Between a swivelling hub and a thin gooseneck, a short stiff piece starts the microphone boom of a desk robot. Lengths run outward from the hub's rim. The hub offers a pocket 4.8 mm deep, 4.26 by 2.86 mm at its bottom and opening toward the rim at 0.7° a side; the gooseneck, 1.8 mm thick with a 1 mm bore, leaves straight outward 14 mm from the rim and has 6 mm of its end to be held. A microphone lead 0.8 mm thick passes right through. The worst handling is a 10 N sideways push at the outer end. Black, dry indoor use, 20,000 a year; both joints are permanent.

The push makes 10 × 14 = 140 N mm at the hub's rim, where the pocket allows only a slim tenon. At 2.8 by 4.2 mm there, with the lead's bore through it and bending the thin way, that is about 26 MPa. Plain ABS gives up near 40, so I take nylon with 30% glass.

The tenon is 4.6 mm long and leaves 0.08 mm a side for glue. Outside the rim the root is a faceted plug that grows from 4 by 5.4 mm to 4.5 by 6.3 mm at 10.5 mm, then tapers to 3.2 by 3.4 mm at the end. The mould parts at the widest section and both halves draw off along the length.

One stepped core pin, drawn out at the outer end, forms the bore: a 1.96 mm hole, 6 mm deep, for the gooseneck, then a hole that narrows from 1.4 to 1.1 mm for the lead. The step between them sets how far the gooseneck goes in.

The part in CadQuery (millimetres):

```python
"""Boom root."""

import cadquery as cq

PIN_DRAFT = 0.7  # degrees a side on the tenon
ROOT_ROWS = [(0, 4, 5.4, 0.8), (10.5, 4.5, 6.3, 1.1), (14, 3.2, 3.4, 0.8)]  # from the hub's rim: length, width, height, facet
TENON_L, TENON_W, TENON_H, GLUE_GAP = 4.6, 2.7, 4.1, 0.08
ROOT_GRIP = 6
ROOT_BORE_R = 0.6
STEM_R = 0.9


length = ROOT_ROWS[-1][0]
rows = [
    cq.Sketch().rect(width, height).vertices().chamfer(facet).reset().moved(cq.Location((0, 0, z)))
    for z, width, height, facet in ROOT_ROWS
]
root = cq.Workplane("XY").placeSketch(*rows).loft(ruled=True)

tenon = (
    cq.Workplane("XY", origin=(0, 0, -TENON_L))
    .placeSketch(cq.Sketch().rect(TENON_W, TENON_H).vertices().fillet(0.4).reset())
    .extrude(TENON_L, taper=-PIN_DRAFT)
)

seat = length - ROOT_GRIP
bore = (
    cq.Workplane("XZ")
    .polyline([
        (0, length),
        (STEM_R + 0.2, length),
        (STEM_R + GLUE_GAP, length - 0.3),
        (STEM_R + GLUE_GAP, seat),
        (ROOT_BORE_R + 0.1, seat),
        (ROOT_BORE_R - 0.05, -TENON_L),
        (0, -TENON_L),
    ])
    .close()
    .revolve(360, (0, 0, 0), (0, 1, 0))
)

result = root.union(tenon).cut(bore)
```
